Ahead of a drone's aileron the fixed wing is short, and it needs support between the aileron's servo and its outer end. At this station the chord is 177 mm, with the leading edge 58 mm forward of the datum; a foam strip fills the nose back to +43, a 16 mm spar runs at +14 and 3 mm above the chord plane, and the foam wall that closes the aileron's recess has its front face at -27.6. The piece holds the 1 mm skins in a 15% thick section and backs up that wall, under about 20 N at 3.8 g. It must let the skins creep along the spar with heat; build 100 a year.

Everything behind -27.6 mm belongs to the aileron, so this is a stub of a rib: about 70 mm long and 24 mm high. I cut it by laser from 3 mm birch plywood, which at 20 N has strength to spare and bonds to the skins and the foam.

The rear end is cut square and stands against the foam wall, which is bonded to it. The front end stops just behind the nose strip.

The spar takes up much of the height. Its hole is 16.3 mm, leaving 0.15 mm all round to slide on, and about 3.5 mm of wood above and 4 mm below. That is the weakest place, so I put nothing else near it. One 12 mm hole behind the spar saves weight, with almost 12 mm of wood between the two.

The model, in build123d:

```python
"""Aileron rib."""

import math
from build123d import *

SPAR_Z = 3  # axis of spars and booms above the chord plane
GLUE = 0.15  # bond line
TIP_X, KINK_X = 1981, 920
ROOT_LEAD, ROOT_TRAIL = 102, -204
TIP_LEAD, TIP_TRAIL = 50, -102
FOIL_ALONG = (0, 0.002, 0.25, 0.62, 1)  # poles of a section, as shares of its chord
WING_FOIL = {1: (0, 0.07, 0.145, 0.075, 0), -1: (0, 0.06, 0.093, 0.033, 0)}  # cambered, 15% thick
FOIL_INWARD = ((0.8, 0.85), (0.8, 0.3), (0.8, 1.5), (0, 1), (0, 0.85))  # how each pole moves aft and in for a wall of 1
SKIN = 1
PRINTED_EDGE = 0.5  # half the thickness of a printed trailing edge
RIB_T = 3
END_RIB_X = 1805
WEB_T, WEB_BRIDGE = 4, 7
STRIP_T, STRIP_W, STRIP_LIFT, STRIP_SQUEEZE = 8, 12, 0.4, 0.2  # foam strips behind the seams locate both skins and take their bond
SPAR_Y = 14
OUTER_TUBE = (16, 13)
FLAP_CHORD = 75
AILERON_Z = 3
WEB_AHEAD = 12  # cove web ahead of a hinge line
SWEEP = math.atan2(TIP_TRAIL - ROOT_TRAIL, TIP_X - KINK_X)
CUT = Mode.SUBTRACT
Y = Vector(0, 1, 0)
Z = Vector(0, 0, 1)
FAR = 300


def span(middle, size):
    return middle - size / 2, middle + size / 2


def rounded(corners):
    """A face in the xy plane through corners (x, y, radius)."""
    face = Face(Wire.make_polygon([c[:2] for c in corners]))
    for x, y, radius in corners:
        if radius:
            face = face.fillet_2d(radius, [face.vertices().sort_by_distance((x, y, 0))[0]])
    return face if face.normal_at().Z > 0 else -face


def oblong(centre, size, radius):
    return [(centre[0] + a * size[0] / 2, centre[1] + b * size[1] / 2, radius) for a, b in ((1, 1), (1, -1), (-1, -1), (-1, 1))]


def divide(poles, t):
    """The poles of a Bezier curve before and after t."""
    before, after = [], []
    while poles:
        before, after = [*before, poles[0]], [poles[-1], *after]
        poles = [a + (b - a) * t for a, b in zip(poles, poles[1:])]
    return before, after


def point(poles, t):
    return divide(poles, t)[1][0]


def where(poles, way, value, low=0.0, high=1.0):
    """The t at which a curve reaches value along way."""
    rising = point(poles, high).dot(way) > point(poles, low).dot(way)
    for _ in range(30):
        middle = (low + high) / 2
        low, high = (middle, high) if (point(poles, middle).dot(way) < value) == rising else (low, middle)
    return low


def curve(poles):
    return Edge.make_line(*poles) if len(poles) == 2 else Edge.make_bezier(*poles)


def face_of(section):
    return Face(Wire([curve(side) for side in section]))


def wing_edges(x):
    """Leading and trailing edge at x."""
    share = max(x - KINK_X, 0) / (TIP_X - KINK_X)
    return ROOT_LEAD + (TIP_LEAD - ROOT_LEAD) * share, ROOT_TRAIL + (TIP_TRAIL - ROOT_TRAIL) * share


def foil(x, side, wall=0, edges=None, shape=WING_FOIL, nose=0, tail=0, depth=1, blunt=0):
    """The upper (1) or lower (-1) curve of a section, a wall inside the skin."""
    lead, trail = edges or wing_edges(x)
    chord, drawn, lift = lead - trail, (nose, nose, 0, 0, tail), (0, 0, 0, 0, blunt)
    return [Vector(x, lead - along * chord + out - wall * aft, side * (high * chord * depth + up - wall * inward))
            for along, high, (aft, inward), out, up in zip(FOIL_ALONG, shape[side], FOIL_INWARD, drawn, lift)]


def height(poles, y):
    return point(poles, where(poles, Y, y)).Z


def section(x, wall=0, back=None, **form):
    """A whole section. Inside a wall its nose is flat and it ends at back, or where the room runs out."""
    upper, lower = (foil(x, side, wall, blunt=0 if wall else PRINTED_EDGE, **form) for side in (1, -1))
    if not wall:
        return [upper, [upper[-1], lower[-1]], lower[::-1]]
    back = upper[-1].Y + 12 + 8 * wall if back is None else back
    upper, lower = (divide(poles, where(poles, Y, back))[0] for poles in (upper, lower))
    upper, lower = (divide(poles, where(poles, Z, side, 0, 0.2))[1] for poles, side in ((upper, 1), (lower, -1)))
    return [upper, [upper[-1], lower[-1]], lower[::-1], [lower[0], upper[0]]]


def aileron_hinge(x):
    return Vector(x, wing_edges(x)[1] + FLAP_CHORD, AILERON_Z)


def lying(section):
    """A section across the wing, laid into the xy plane."""
    face = face_of([[Vector(p.Y, p.Z, 0) for p in side] for side in section])
    return face if face.normal_at().Z > 0 else -face


def camber(x, y, **form):
    return (height(foil(x, 1, **form), y) + height(foil(x, -1, **form), y)) / 2


def strip_front(upper, lift):
    """The point of an upper skin's inside that the seam strip's corner lies against."""
    return point(upper, where(upper, Z, lift + STRIP_T / 2 - STRIP_SQUEEZE, 0, 0.4))


def strip_back(x, **form):
    """Where a rib's nose ends, behind the seam strip."""
    return strip_front(foil(x, 1, SKIN, **form), 0 if form else STRIP_LIFT).Y - STRIP_W - GLUE


def notch_z(x, y):
    """Where a rib and a web are halved into each other."""
    return height(foil(x + RIB_T, 1, SKIN), y) - WEB_BRIDGE


def rib(x, holes, slots, back=None, webs=(), whole_nose=False, **form):
    """A plywood rib whose inboard face is at x. Holes are (y, z, diameter); slots are (y, y, width) on the camber line; it is notched for a web at each y."""
    with BuildPart() as plate:
        with BuildSketch():
            add(lying(section(x + RIB_T, SKIN + GLUE, back, **form)))
            for y, z, d in holes:
                with Locations((y, z)):
                    Circle(d / 2, mode=CUT)
            for front, rear, wide in slots:
                ends = [(y, camber(x, y, **form)) for y in (front, rear)]
                SlotCenterPoint(((front + rear) / 2, (ends[0][1] + ends[1][1]) / 2), ends[0], wide, mode=CUT)
            for y in webs:
                add(window(span(y, WEB_T + 2 * GLUE), (notch_z(x, y), FAR)), mode=CUT)
            if not whole_nose:
                add(window((strip_back(x + RIB_T, **form), FAR), (-FAR, FAR)), mode=CUT)
        extrude(amount=RIB_T)
    return plate.part


def spar_hole(tube, y=SPAR_Y, z=SPAR_Z):
    return y, z, tube[0] + 2 * GLUE


def web_front(x):
    return aileron_hinge(x).Y + (WEB_AHEAD + WEB_T) / math.cos(SWEEP)


def window(x, y, radius=0):
    return rounded(oblong((sum(x) / 2, sum(y) / 2), (abs(x[1] - x[0]), abs(y[1] - y[0])), radius))


result = rib(END_RIB_X, (spar_hole(OUTER_TUBE), (-12, 3, 12)), (), back=web_front(END_RIB_X + RIB_T))
```
